- This nut joins an adjusting spindle to one jaw of a beam clamp. It moves along the spindle and swivels in the jaw as the jaw swings.
- Datum: where the spindle's axis crosses the nut's own axis, midway between the jaw plates.
- Jaw plates: 66.5 mm between inner faces, 4.76 mm thick, each with a 20.5 mm hole on the nut's axis.
- Spindle: M16 × 2 left-hand, square to the nut's axis.
- A 22.2 mm sleeve on the spindle butts against the nut at full opening.
- A brass pad, 6.6 × 13.5 mm, and an M8 × 16 set screw behind it act along the nut's axis from the front, pressing on the spindle. The screw must not stick out.
- Thrust at proof load: 12.9 kN along the spindle.
- Painted jaws, greased joints, 4,000 a year.

The spindle pushes at mid-length and the plates hold the ends, so this nut is a beam: 12,900 × 71.3 / 4 = 230 Nm. Beside the thread hole a 31.75 mm bar keeps a modulus of about 900 mm³, giving 255 MPa. I turn it from 42CrMo4 bought tempered, which needs no later heat treatment.

The body is 65.9 mm long, 0.6 short of the gap, and its shoulders trap it between the plates. The journals are 20.2 mm across and 5.5 long, enough to pass right through each plate.

A spot face, 25 mm across and 2.5 deep, on each side gives the tap a square start and the sleeve a flat stop. It leaves 26.75 mm of M16 thread.

The front end is tapped M8 to 24 mm, and a 6.8 mm hole carries on to the spindle for the pad. The tightened screw sits about 1 mm below the end. The cross hole is made before the lock hole. Journals and threads are masked from the paint.

The model, in FreeCAD:

```python
"""Left-hand nut."""

import FreeCAD as App
import Part
from FreeCAD import Vector

INCH = 25.4  # stock bar comes in inch sizes
PLATE_T = 4.76  # the stock plate nearest to 5
JOURNAL_HOLE = 20.5
PLAY = 0.3  # in punched holes
SIDE_PLAY = 0.6  # between painted faces: outlasts the scatter of plate and paint
DEPTH = 76
OUTER_GAP = round(DEPTH - 2 * PLATE_T, 1)
M8_CORE = 6.8
EDGE = 0.5
NUT_D, JOURNAL_D, JOURNAL_L = INCH * 5 / 4, JOURNAL_HOLE - PLAY, 5.5
SEAT_D, SEAT_DEPTH = 25, 2.5  # spot faces that start the thread square and stop the sleeve
LOCK_SCREW = 8
LOCK_TAP_L = 24
SPINDLE_D = 16

ORIGIN = Vector(0, 0, 0)
X_AXIS = Vector(1, 0, 0)


def nut_lengths(gap):
    """A trunnion nut's length over its shoulders and over its journals."""
    return gap - SIDE_PLAY, gap - SIDE_PLAY + 2 * JOURNAL_L


def bar(diameter, length):
    """A round bar along Z, centred, with both rims chamfered."""
    cylinder = Part.makeCylinder(diameter / 2, length, Vector(0, 0, -length / 2))
    rims = [e for e in cylinder.Edges if isinstance(e.Curve, Part.Circle)]
    return cylinder.makeChamfer(EDGE, rims)


def cross_cylinder(diameter, start, length):
    """A cylinder along X from x = start, its seam turned to the side."""
    cylinder = Part.makeCylinder(diameter / 2, length, Vector(start, 0, 0), X_AXIS)
    return cylinder.rotated(ORIGIN, X_AXIS, 90)


def trunnion(gap):
    body, overall = nut_lengths(gap)
    nut = bar(NUT_D, body).fuse(bar(JOURNAL_D, overall))
    spindle = cross_cylinder(SPINDLE_D, -NUT_D, 2 * NUT_D)
    seat = cross_cylinder(SEAT_D, NUT_D / 2 - SEAT_DEPTH, 2 * SEAT_DEPTH)
    return nut.cut(spindle).cut(seat).cut(seat.mirror(ORIGIN, X_AXIS))


end = nut_lengths(OUTER_GAP)[1] / 2
core = Part.makeCylinder(M8_CORE / 2, end)
clearance = Part.makeCylinder(LOCK_SCREW / 2, LOCK_TAP_L, Vector(0, 0, end - LOCK_TAP_L))
nut = trunnion(OUTER_GAP).cut(core).cut(clearance)

top_edges = [e for e in nut.Edges if e.BoundBox.ZMin > end - 0.01]
mouth = min(top_edges, key=lambda e: e.Curve.Radius)
result = nut.makeChamfer(EDGE, [mouth])
Part.show(result)
```
